- Carries the user's load on a linear axis. Depths are below its load face; x and y are from its middle.
- Load plates: M4 at x = 0, ±22.5, ±67.5, y = ±25.75; M4 square nuts along y = ±17.
- Saddle tongue beneath: 17.96 wide, 84 long, top at 7.4 with a 4 mm pin; cross threads M4 at x = ±16, ±37.
- Belt-clamp ribs of the same width continue the tongue. M5 screws from the back at x = ±52, ±78 lock them, movable 3 either way, 7 kN each. Under each pair of heads lies a steel plate, 44 × 11 × 2.66.
- Side plate at y = −30: M4 at x = ±30, ±60, 4 mm pins at ±45. All these cross screws are 11.5 deep.
- On the back: flag screws M3 at ±5.5, depth 9.5; nipples M4 at ±22.5, depth 14.5, feeding 3.4 mm grease ways in the tongue, in line with them.
- End caps at x = ±90: M3 at y = 0, ±25.75, depth 4.5.
- The fixed profile's top is at 19.
- 50 kg, 750 N, 94 N m pitching, 290 N m in an end-stop hit. 400 a year.

Two undercut nut slots and a deep groove run from end to end, so a 6063-T6 extrusion saves the slow cutting. The die leaves stock where accuracy counts. The load face is milled first, then the groove and the side plate's seat square to it.

The section is 60 × 18 mm, which keeps the underside 1 mm above the profile. The groove is 18 mm wide and 10.6 mm deep, a close fit on the tongue and the clamp ribs, with a lead-in at its mouth. A shallow recess, 19 × 0.7 mm, runs along the top; the roof between is 6.7 mm, enough for the middle cap screw and the pin's hole.

Walls of 21 mm on both sides hold the threads and the locking pull. The nut slots are 6.5 mm deep and pass above the cross screws. The M5 screws get slots of 12 × 6.6 mm, giving 3.5 mm either way for the 3 mm of belt adjustment. The steel plates bridge these slots, so that the screw heads don't sink into the aluminium.

CAD program (CadQuery, mm):

```python
"""Slider. z = 0 is its underside and the load face is at z = 18; TONGUE_TOP and the names in _Z are heights above the axis's base, which is 61 below the underside."""

import cadquery as cq

PITCH = {3: 0.5, 4: 0.7, 5: 0.8}  # metric coarse threads
CORE = {3: 2.5, 4: 3.3, 5: 4.2}  # tap drills
CLEAR = {3: 3.4, 4: 4.5, 5: 5.5}  # clearance drills
COUNTERBORE = {3: 6, 4: 7.5, 5: 9.5}
LEAD_IN, EDGE_BREAK = 0.5, 0.3
REAM_STOCK, REAM_ROOM = 0.2, 0.8  # a reamed hole is drilled so much smaller and deeper
DOWEL_FIT = 0.02  # under size in the piece that keeps the dowel, over size in the other
INNER_RUNNER_X, RUNNER_PORT = 47.5, 25
LOAD_Z, SLIDER_L, SLIDER_W, SLIDER_H, SLIDER_CHAMFER = 79, 180, 60, 18, 0.7
SLIDER_Z = LOAD_Z - SLIDER_H
SLIDER_SLOT, SLIDER_SLOT_PITCH = (5, 2.5, 8, 4), 34  # for DIN 562 M4 square nuts
SLIDER_RECESS = (19, 0.7)
LOAD_HOLES_X, LOAD_HOLES_Y, LOAD_THREAD = (-67.5, -22.5, 0, 22.5, 67.5), 25.75, 8
CROSS_Z = 67.5  # height of all screws across the slider but the flag's
TONGUE_W = 18
TONGUE_TOP = 71.6
TONGUE_SCREWS_X, TONGUE_CBORE = (-37, -16, 16, 37), 4.5
PIN_D, PIN_L, PIN_OUT, PLATE_PIN_X = 4, 10, 3, 45  # dowels
PIN_SEAT, PIN_SOCKET = PIN_L - PIN_OUT + 0.5, PIN_OUT + 0.5
GREASE_X = INNER_RUNNER_X - RUNNER_PORT
GREASE_Z = 64.5
NIPPLE_THREAD = 7
CAP_SCREWS_Y = (-25.75, 0, 25.75)
CAP_SCREW_Z = 74.5
CAP_THREAD = 8
PLATE_SCREWS_X = (-60, -30, 30, 60)
PLATE_THREAD = 14
LOCK_X = 65
LOCK_PITCH = 26
LOCK_SLOT = (12, 6.6)
FLAG_SCREW_X = 5.5
FLAG_SCREW_Z = 69.5
FLAG_THREAD = 6.5

# where a hole's mouth or a screw's head looks
TOP = cq.Workplane("XY", origin=(0, 0, SLIDER_H))
FRONT = cq.Workplane("XZ", origin=(0, -SLIDER_W / 2, 0))
BACK = cq.Workplane(cq.Plane((0, SLIDER_W / 2, 0), (-1, 0, 0), (0, 1, 0)))
LEFT = cq.Workplane(cq.Plane((-SLIDER_L / 2, 0, 0), (0, -1, 0), (-1, 0, 0)))
RIGHT = cq.Workplane("YZ", origin=(SLIDER_L / 2, 0, 0))
DOWN = cq.Workplane(cq.Plane((0, 0, TONGUE_TOP - SLIDER_Z), (1, 0, 0), (0, 0, -1)))


def tap_drill_depth(d, depth):
    return depth + 3 * PITCH[d]


def tapped(body, mouth, points, d, depth):
    """A blind thread, drilled three pitches deeper."""
    return (
        body.copyWorkplane(mouth)
        .pushPoints(points)
        .cboreHole(CORE[d], d, depth, tap_drill_depth(d, depth))
    )


def pilot_drill(d):
    return round(d - REAM_STOCK, 1)


def reamed(body, mouth, points, d, depth):
    """A blind dowel hole with its lead-in."""
    return (
        body.copyWorkplane(mouth)
        .pushPoints(points)
        .cskHole(d, d + 2 * EDGE_BREAK, 90, depth)
        .pushPoints(points)
        .hole(pilot_drill(d), depth + REAM_ROOM)
    )


def lock_holes():
    """From the carriage's middle."""
    return [LOCK_X + e * LOCK_PITCH / 2 for e in (-1, 1)]


def slider_extrusion():
    """The extrusion, with its T-slots, its recess and the groove for the saddle's tongue."""
    opening, lip, width, depth = SLIDER_SLOT
    slots_y = (-SLIDER_SLOT_PITCH / 2, SLIDER_SLOT_PITCH / 2)
    half, top = TONGUE_W / 2, TONGUE_TOP - SLIDER_Z
    return (
        cq.Workplane("XY")
        .box(SLIDER_L, SLIDER_W, SLIDER_H, centered=(True, True, False))
        .edges("|X")
        .chamfer(SLIDER_CHAMFER)
        .copyWorkplane(RIGHT)
        .pushPoints([(y, SLIDER_H) for y in slots_y])
        .rect(opening, 2 * lip)
        .cutBlind(-SLIDER_L)
        .pushPoints([(y, SLIDER_H - lip - depth / 2) for y in slots_y])
        .rect(width, depth)
        .cutBlind(-SLIDER_L)
        .pushPoints([(0, SLIDER_H)])
        .rect(SLIDER_RECESS[0], 2 * SLIDER_RECESS[1])
        .cutBlind(-SLIDER_L)
        .polyline([
            (-half - LEAD_IN, 0), (-half, LEAD_IN), (-half, top),
            (half, top), (half, LEAD_IN), (half + LEAD_IN, 0),  # lead-in
        ])
        .close()
        .cutBlind(-SLIDER_L)
    )


z, wall = CROSS_Z - SLIDER_Z, (SLIDER_W - TONGUE_W) / 2
slider = slider_extrusion()
slider = tapped(slider, TOP, [(x, s * LOAD_HOLES_Y) for x in LOAD_HOLES_X for s in (-1, 1)], 4, LOAD_THREAD)
for end in (LEFT, RIGHT):
    slider = tapped(slider, end, [(y, CAP_SCREW_Z - SLIDER_Z) for y in CAP_SCREWS_Y], 3, CAP_THREAD)
slider = tapped(slider, FRONT, [(x, z) for x in PLATE_SCREWS_X], 4, PLATE_THREAD)
slider = reamed(slider, FRONT, [(e * PLATE_PIN_X, z) for e in (-1, 1)], PIN_D - DOWEL_FIT, PIN_SEAT)
slider = (
    slider.copyWorkplane(BACK)
    .pushPoints([(x, z) for x in TONGUE_SCREWS_X])
    .cboreHole(CLEAR[4], COUNTERBORE[4], TONGUE_CBORE, wall)
    .pushPoints([(e * x, z) for e in (-1, 1) for x in lock_holes()])
    .slot2D(*LOCK_SLOT)
    .cutBlind(-wall)
    .pushPoints([(e * GREASE_X, GREASE_Z - SLIDER_Z) for e in (-1, 1)])
    .cboreHole(CORE[4], 4, NIPPLE_THREAD, wall)
)
slider = tapped(slider, BACK, [(e * FLAG_SCREW_X, FLAG_SCREW_Z - SLIDER_Z) for e in (-1, 1)], 3, FLAG_THREAD)
slider = reamed(slider, DOWN, [(0, 0)], PIN_D + DOWEL_FIT, PIN_SOCKET)

result = slider
```
